Gloved hands, and a hammer when it sticks, turn a 20 mm alloy steel bolt by this head, to about 150 Nm. The bolt ends in a spigot 17.9 mm in diameter and 20 mm long, with a 5 mm chamfer at its free end; the head sits on it for good, and its inner face bears on a 37 mm washer that stands 3 mm proud of a side plate. The joined pair is quenched and tempered, then used outdoors. 4,000 a year are needed.

A hexagon would need a spanner, so the head has three lugs. They reach 29 mm from the axis, are 16 mm wide and 12 mm thick, and give fingers a grip and a hammer something to strike. With three, the next lug comes round after a third of a turn.

The lugs sit at the outer end. Their inner faces are 8 mm behind the washer, 11 mm from the side plate, so they clear both as they turn.

S355 is chosen because it welds to the bolt. The star shape is drop forged, parted through the middle of the lugs, with 5° of draft both ways and rounded edges. From the lugs to the washer the hub narrows from about 31 to 29.5 mm.

An 18 mm bore slides over the spigot. At the outer end the spigot's chamfer forms the groove for the weld.

The model, in FreeCAD:

```python
"""Bolt head."""

import math

import FreeCAD as App
import Part
from FreeCAD import Vector

DRAFT = 5
HEAD_D, HEAD_H, HEAD_FILLET = 32, 20, 2
HEAD_BORE = 18
LUGS, LUG_REACH, LUG_W, LUG_T = 3, 29, 16, 12
HEAD_PARTING = LUG_T / 2 - HEAD_H


def star(inset, z):
    """Outline of the lugs at height z, drawn in by inset."""
    hub_r = HEAD_D / 2 + 1
    fillet = HEAD_FILLET + 1
    # centres of the fillets at the root and at the tip of a lug
    root_y = LUG_W / 2 + fillet
    root_x = math.sqrt((hub_r + fillet) ** 2 - root_y**2)
    tip_x, tip_y = LUG_REACH - fillet, LUG_W / 2 - fillet
    root = math.atan2(root_y, root_x)

    r = hub_r - inset
    side = LUG_W / 2 - inset
    end = LUG_REACH - inset
    tip_mid = (fillet - inset) * math.sqrt(0.5)
    root_mid = math.radians(135) - root / 2
    mid_x = root_x + (fillet + inset) * math.cos(root_mid)
    mid_y = root_y - (fillet + inset) * math.sin(root_mid)

    edges = []
    for i in range(LUGS):
        turn = 2 * math.pi * i / LUGS

        def at(x, y):
            return Vector(
                x * math.cos(turn) - y * math.sin(turn),
                x * math.sin(turn) + y * math.cos(turn),
                z,
            )

        def on_hub(angle):
            return at(r * math.cos(angle), r * math.sin(angle))

        curves = [
            Part.Arc(on_hub(-root), at(mid_x, -mid_y), at(root_x, -side)),
            Part.LineSegment(at(root_x, -side), at(tip_x, -side)),
            Part.Arc(
                at(tip_x, -side),
                at(tip_x + tip_mid, -tip_y - tip_mid),
                at(end, -tip_y),
            ),
            Part.LineSegment(at(end, -tip_y), at(end, tip_y)),
            Part.Arc(
                at(end, tip_y),
                at(tip_x + tip_mid, tip_y + tip_mid),
                at(tip_x, side),
            ),
            Part.LineSegment(at(tip_x, side), at(root_x, side)),
            Part.Arc(at(root_x, side), at(mid_x, mid_y), on_hub(root)),
            Part.Arc(
                on_hub(root),
                on_hub(math.pi / LUGS),
                on_hub(2 * math.pi / LUGS - root),
            ),
        ]
        edges += [curve.toShape() for curve in curves]
    return Part.Wire(edges)


def head_forging(stock=0):
    """Parted through the middle of the lugs; stock lengthens the hub."""
    parting = Vector(0, 0, HEAD_PARTING)
    slope = math.tan(math.radians(DRAFT))

    half_t = LUG_T / 2
    half = Part.makeLoft(
        [star(0, HEAD_PARTING), star(half_t * slope, HEAD_PARTING + half_t)],
        True,
        True,
    )
    top = max(half.Faces, key=lambda f: f.CenterOfMass.z)
    half = half.makeFillet(HEAD_FILLET, top.Edges)
    lugs = half.fuse(half.mirror(parting, Vector(0, 0, 1)))

    hub_h = stock - HEAD_PARTING
    hub = Part.makeCone(HEAD_D / 2, HEAD_D / 2 - hub_h * slope, hub_h, parting)
    return lugs.fuse(hub).removeSplitter()


bore = Part.makeCylinder(HEAD_BORE / 2, HEAD_H + 2, Vector(0, 0, -HEAD_H - 1))
head = head_forging().cut(bore)

result = head
Part.show(result)
```
